We need 1,000 pins a year to carry the drive rollers of a gripper, two in each. Take the outer face of the front cheek as zero and measure along the pin. The steel fork has cheeks from 0 to 6.8 mm and from 29.2 to 36 mm, both with 8 H7 holes. Between them turns a roller on two PTFE-lined bushes, 8 mm bore and 10 mm long, with their centres 5.6 mm either side of the fork's middle. The roller loads the pin across its axis with up to 8.8 kN when one jaw meets the work alone. Fitters push the pin in from the front while holding the roller, and it has to come out again. Past each cheek there is 5 mm of free room, and 7 mm out from the pin's axis. It lives in grease inside the head.

Half the load, 4,400 N, acts 9 mm from the middle of a cheek. On 8 mm that bends the pin to about 790 MPa, so soft steel is out. I use 420 stainless, turned from bright bar, hardened, and ground on the shank to 7.99 mm for a push fit and a smooth face under the bushes.

A head 11 mm across and 2 mm thick stops it at the front cheek. Behind the rear cheek a groove 6 mm at its root takes a DIN 6799 E-clip, so the pin needs no press and comes out with a screwdriver. The groove starts 0.1 mm past the cheek, outside the bent length. The 39 mm shank ends in a 0.8 mm chamfer that finds the bushes and the second hole. Under the head the first millimetre is relieved to 7.6 mm, so that the grinding wheel can run out.

The model, in build123d:

```python
"""Drive pin."""

from build123d import *

DRIVER_W = 36
DRIVE_PIN_SEAT, DRIVE_HEAD_D, DRIVE_HEAD_T, DRIVE_PIN_NOSE = 8, 11, 2, 0.8
DRIVE_PIN_D, DRIVE_PIN_L = DRIVE_PIN_SEAT - 0.01, DRIVER_W + 3
DRIVE_PIN_RELIEF = (7.6, 0, 1)  # root, from, to
CLIP_GROOVE = (6, DRIVER_W + 0.1, DRIVER_W + 0.85)


def section(*points):
    """Half section of a round piece, from (diameter, z) points."""
    with BuildSketch(Plane.XZ, mode=Mode.PRIVATE) as half:
        with BuildLine():
            Polyline([(d / 2, z) for d, z in points], close=True)
        make_face()
    return half.sketch


def groove(outside, sizes):
    root, start, end = sizes
    return [(outside, start), (root, start), (root, end), (outside, end)]


with BuildPart() as pin:
    revolve(section(
        (0, -DRIVE_HEAD_T), (DRIVE_HEAD_D, -DRIVE_HEAD_T), (DRIVE_HEAD_D, 0),
        *groove(DRIVE_PIN_D, DRIVE_PIN_RELIEF)[1:], *groove(DRIVE_PIN_D, CLIP_GROOVE),
        (DRIVE_PIN_D, DRIVE_PIN_L - DRIVE_PIN_NOSE), (DRIVE_PIN_D - 2 * DRIVE_PIN_NOSE, DRIVE_PIN_L), (0, DRIVE_PIN_L),
    ), Axis.Z)

result = pin.part
```
